- Holds up the front bearing of a small wind rotor.
- Datum: centre of the supporting beam's front end face, at the beam's underside. The beam is 38 mm wide and 17 mm high.
- The beam's end has 2 mm pilot holes, 19 mm deep, at 8.5 mm height, 9.5 mm either side of centre.
- The shaft axis is at 102 mm height. Its bearing is a bent 0.8 mm tab whose eye is 8 mm above its seat. The tab needs a flat top, fits over a depth of up to 17.8 mm, and takes two 2.2 × 13 screws 8 mm apart, 8.5 mm ahead of the datum.
- Loads at the shaft: 1.7 N down, 1.2 N rearward.
- The rotor sweeps close in front, so nothing may stand out there.
- Damp air; 200 a year.

Shaft height less the tab's 8 mm makes the post 94 mm tall. I saw it from planed pine strip, 38 × 17 mm: as wide as the beam, so the joint is flush, and thin enough for the tab to fit over.

The rearward push tries to lever the foot off the beam about the beam's top edge. That is 1.2 × 85 = 102 N·mm, and over the 8.5 mm down to the screws it comes to 12 N, shared by two. Glue and two 3 × 35 wood screws hold that easily, with 18 mm of each screw in the beam. Their 3.2 mm holes are countersunk, so the heads lie flush on the rotor's side.

The top has two 1.4 mm pilots, 8 mm apart and about 13 mm deep, so that the tab's screws don't split the end.

The part in CadQuery (millimetres):

```python
"""Front post.

The origin is the centre of the post's foot, 8.5 mm ahead of the brief's datum; the rotor is toward -x.
"""

import cadquery as cq

STRIP_W, STRIP_T, EASE = 38, 17, 1  # one planed strip gives beam and posts
POST_TOP = 94
FRONT_SCREW_Y = (-9.5, 9.5)  # into the beam's end
POST_SCREW, TAB_SCREW = (3, 35), (2.2, 13)  # diameter, length
TAB_PILOT = 1.4
SCREW_PLAY, PILOT_RUN = 0.2, 1  # clearance over a screw, pilot past its tip
SHEET_T = 0.8
TAB_SCREW_Y = (-4, 4)  # either side of the shaft, into the post tops

post = (
    cq.Workplane("XY")
    .box(STRIP_T, STRIP_W, POST_TOP, centered=(True, True, False))
    .edges("|Z")
    .fillet(EASE)
)
post = (
    post.faces(">Z")
    .workplane(origin=(0, 0, POST_TOP))
    .pushPoints([(0, y) for y in TAB_SCREW_Y])
    .hole(TAB_PILOT, TAB_SCREW[1] - SHEET_T + PILOT_RUN)
)
post = (
    post.faces("<X")
    .workplane(origin=(-STRIP_T / 2, 0, STRIP_T / 2))
    .pushPoints([(y, 0) for y in FRONT_SCREW_Y])
    .cskHole(POST_SCREW[0] + SCREW_PLAY, 2 * POST_SCREW[0], 90)
)

result = post
```
